Two half shells, 198 mm in inside radius and 2 mm thick, form a drum round a robot's base. At the front seam, angle 0, the right half must be held to the left one by two M5 screws from outside, at -7 degrees and 131 and 305 mm above the base's underside, and must still come off for service. With the arm straight ahead, a cable loop about 34 mm thick turns back just behind that seam, near -30 degrees, between about 104 and 330 mm up, and can rub on the drum as the arm swings through 370 degrees. The joining piece may use the height from 75 to 370 mm: lugs under the turning column sweep round 4 mm inside the drum, and reach down to 372 mm. One per robot, 1,000 a year.

One piece can do both jobs. A curved strap is welded behind the left half, where it reaches 10 degrees past the seam, and the right half is screwed to it. It runs on to -45 degrees, past the place where the loop turns with the arm straight ahead, so there the cables rub on a smooth plate and not on a seam or screw ends.

The thickness of 6 mm comes from the screws: it gives an M5 more than one diameter of thread in S235, and an M5 x 8 through the 2 mm shell ends flush inside. The strap stands from 120 to 366 mm in height, which takes in both screws and most of the loop.

It is cut by laser and rolled to an outside radius of 197.92 mm, a hair under the shell's inside, so that it lies close without forcing the drum open. Then it is tapped and tumbled, because a sharp edge would cut the cable sleeve.

CAD program (CadQuery, mm):

```python
"""Seam strap. Welded behind the left half of the drum. It runs on as a wear plate where the cable loop rests, and its edges are broken"""

import cadquery as cq

SLIP = 0.04
DRUM_RADIUS = 200
DRUM_SHEET = 2
RIM_RADIUS = DRUM_RADIUS - DRUM_SHEET
STRAP_RADIUS, STRAP_ANGLES, STRAP_SHEET, STRAP_Z, SEAM_SCREW_ANGLE, SEAM_SCREW_Z = RIM_RADIUS - 2 * SLIP, (-45, 10), 6, (120, 366), 7, (131, 305)


def shell(radius, sheet, z0, z1, start, end):
    """A rolled sheet about z, between two angles; radius is its outside."""
    return (
        cq.Workplane("XZ")
        .polyline([(radius - sheet, z0), (radius, z0), (radius, z1), (radius - sheet, z1)])
        .close()
        .revolve(abs(end - start), (0, 0), (0, 1))
        .rotate((0, 0, 0), (0, 0, 1), min(start, end))
    )


STRAP_CUTS = (
    cq.Workplane("YZ", origin=(RIM_RADIUS, 0, 0))
    .pushPoints([(0, z) for z in SEAM_SCREW_Z])
    .circle(5 / 2)
    .extrude(-(STRAP_SHEET + 3))
    .rotate((0, 0, 0), (0, 0, 1), -SEAM_SCREW_ANGLE)
)

strap = shell(STRAP_RADIUS, STRAP_SHEET, *STRAP_Z, *STRAP_ANGLES).cut(STRAP_CUTS)

result = strap
```
